The sprayer of a fogging robot, 23 kg with a full tank, stands on this plate and lifts off for cleaning. Coordinates in mm start at the robot's axis, front −y.

Below are three posts with M6 threads at (±140, −100) and (0, 79). Two steel ducts, 25 × 50 outside, stand under it at (±117, 151). Rubber collars for their leads need openings of 21 × 30 at (±117, 143).

The sprayer rests on five rings, 27 across, at (±140, −135), (±140, 85) and (0, 0). Pins of 9.8 enter at the outer four, where magnets pull with 15 N each. A moulding stub of 6 in the middle ring must not bear.

M4 screws pass at (±197, ±138). A drain pipe's 18.6 end comes flush at (0, 98). A ring of 260.3 inside radius surrounds the plate. Disinfectant gets spilt here. Make 1,000 a year.

The magnets need something to pull on, so the plate is mild steel, and powder coating guards it against spilt disinfectant. It is a laser-cut disc with no folds or threads.

Stiffness sets the thickness. A quarter of the load, 56 N, stands on a rear foot 140 from the rear post. Taken as a strip 150 wide and 4 thick, the plate sags there by 0.3 mm. At 3 mm it would be over 0.7. The ducts help further.

The pin holes are 10.6, which gives 0.4 a side. They are coated like the rest, as bare edges would rust here; a coat of up to 0.1 leaves 0.3, and the sprayer still drops on. A 9 mm hole in the centre lets the stub hang free. The pipe's hole is 18.8, which leaves a thin gap for sealant, 0.1 a side. The coat would fill that, so this hole is plugged during coating, and the sealant then covers its bare edge. With a radius of 259.5 the plate fits the ring with 0.8 to spare.

CAD program (FreeCAD, mm):

```python
"""Top plate."""

import FreeCAD as App
import Part
from FreeCAD import Vector

CLEAR = {3: 3.4, 4: 4.5, 5: 5.5, 6: 6.6}  # clearance holes
TOP_R, TOP_Z, TOP_T = 259.5, 290, 4
POSTS = ((-140, -100), (140, -100), (0, 79))
DUCT_W = 25
DUCT_T = 2
DUCT_X = 117
MOUTH_D = 30
MOUTH_Y = 143
DRAIN_AT = (0, 98)
PIPE_SPIGOT_D = 18.6
SHOULDER_SCREW = (197, 138)
MAGNET_BORE = 10
GATE_HOLE = 9
DOWEL_D = MAGNET_BORE - 0.2
DOWELS = ((-140, -135), (140, -135), (-140, 85), (140, 85))


def corners(x, y, at=(0, 0)):
    return [(at[0] + s * x, at[1] + t * y) for t in (-1, 1) for s in (-1, 1)]


def round_holes(*groups):
    return [Part.makeCylinder(d / 2, TOP_T, Vector(x, y, TOP_Z)) for points, d in groups for x, y in points]


def duct_holes(depth, y):
    width = DUCT_W - 2 * DUCT_T
    holes = []
    for x in (-DUCT_X, DUCT_X):
        hole = Part.makeBox(width, depth, TOP_T, Vector(x - width / 2, y - depth / 2, TOP_Z))
        upright = [e for e in hole.Edges if e.BoundBox.ZLength > TOP_T / 2]
        holes.append(hole.makeFillet(2, upright))
    return holes


plate = Part.makeCylinder(TOP_R, TOP_T, Vector(0, 0, TOP_Z))
plate = plate.cut(round_holes((POSTS, CLEAR[6]), (DOWELS, DOWEL_D + 0.8), (corners(*SHOULDER_SCREW), CLEAR[4]), ([DRAIN_AT], PIPE_SPIGOT_D + 0.2), ([(0, 0)], GATE_HOLE)))
plate = plate.cut(duct_holes(MOUTH_D, MOUTH_Y))

result = plate
Part.show(result)
```
